This member joins the two side rails of a storage rack for weights, carries its post, and receives the feet of two stored bars. Datum: its centre, x along it, z up.

- Flat plates 40 high are joined permanently to its ends at x = ±180; the rails' axes lie at x = ±204.
- A 40 mm square post stands on it at x = 0, z = 20.
- Plates lie on its faces at y = ±20, held by M10 through bolts at x = ±33, z = 0.
- Bars of 25 to 30 mm stand in it on end, one each side. At z = 793 each leans inward into a fork with tips at x = ±97 and the bar's final centre near ±58. A bar must first stand upright outside the tips.
- Load at the middle: 2.94 kN down, or 1.47 kN down with 178 N m of twist about x. No yielding at 1.5 times.
- Indoors, sometimes damp. 20,000 a year.

The neighbours ask for a 40 mm square section with flat sides and square ends, so I saw it from stock tube, 360 long, and drill the two 10.5 bolt holes through both walls in a jig.

Each bar gets a milled oval, 68 x 32, centred at x = ±97, in the top wall only; the bottom wall is the seat. The oval ends at 131, so an upright 30 bar has its inner face at 101, outside the fork's tips.

The ovals are the weak place. Each half takes 89 N m of twist, or 2.4 kN up in one side wall and down in the other. Over half the opening, 34 mm, that is 82 N m on 800 mm³: 102 MPa. Bending adds 39. At 1.5 times this is about 210 MPa, before the stress raised at the ovals' ends, so I choose a 3 mm wall in S355. It is powder coated after its end plates are on.

The part in CadQuery (millimetres):

```python
"""Cross tube."""

import cadquery as cq

TUBE = 40
TUBE_R = 2  # stock tube has round corners, and rounder ones with a thicker wall
HALF = TUBE / 2
HOLE = 10.5  # ISO 273 fine: the shanks stop the post leaning once a joint slips
CROSS_L = 360
CROSS_WALL = 3  # weights on one side of the post twist this tube where the ovals open it
CROSS_PITCH = 66
CROSS_BOLTS = (-CROSS_PITCH / 2, CROSS_PITCH / 2)
BAR_SEAT = 32  # the width of the ovals and forks, for standard bars of 25 to 30
OVAL_L, OVAL_X = 68, 97

bore = cq.Workplane("XY").box(CROSS_L, TUBE - 2 * CROSS_WALL, TUBE - 2 * CROSS_WALL)
tube = cq.Workplane("XY").box(CROSS_L, TUBE, TUBE).edges("|X").fillet(TUBE_R).cut(bore)

ovals = (  # the bars stand in these
    cq.Workplane("XY")
    .workplane(offset=HALF)
    .pushPoints([(-OVAL_X, 0), (OVAL_X, 0)])
    .slot2D(OVAL_L, BAR_SEAT)
    .extrude(-CROSS_WALL)
)
bolts = (
    cq.Workplane("XZ")
    .pushPoints([(x, 0) for x in CROSS_BOLTS])
    .circle(HOLE / 2)
    .extrude(TUBE, both=True)
)

result = tube.cut(ovals).cut(bolts)
```
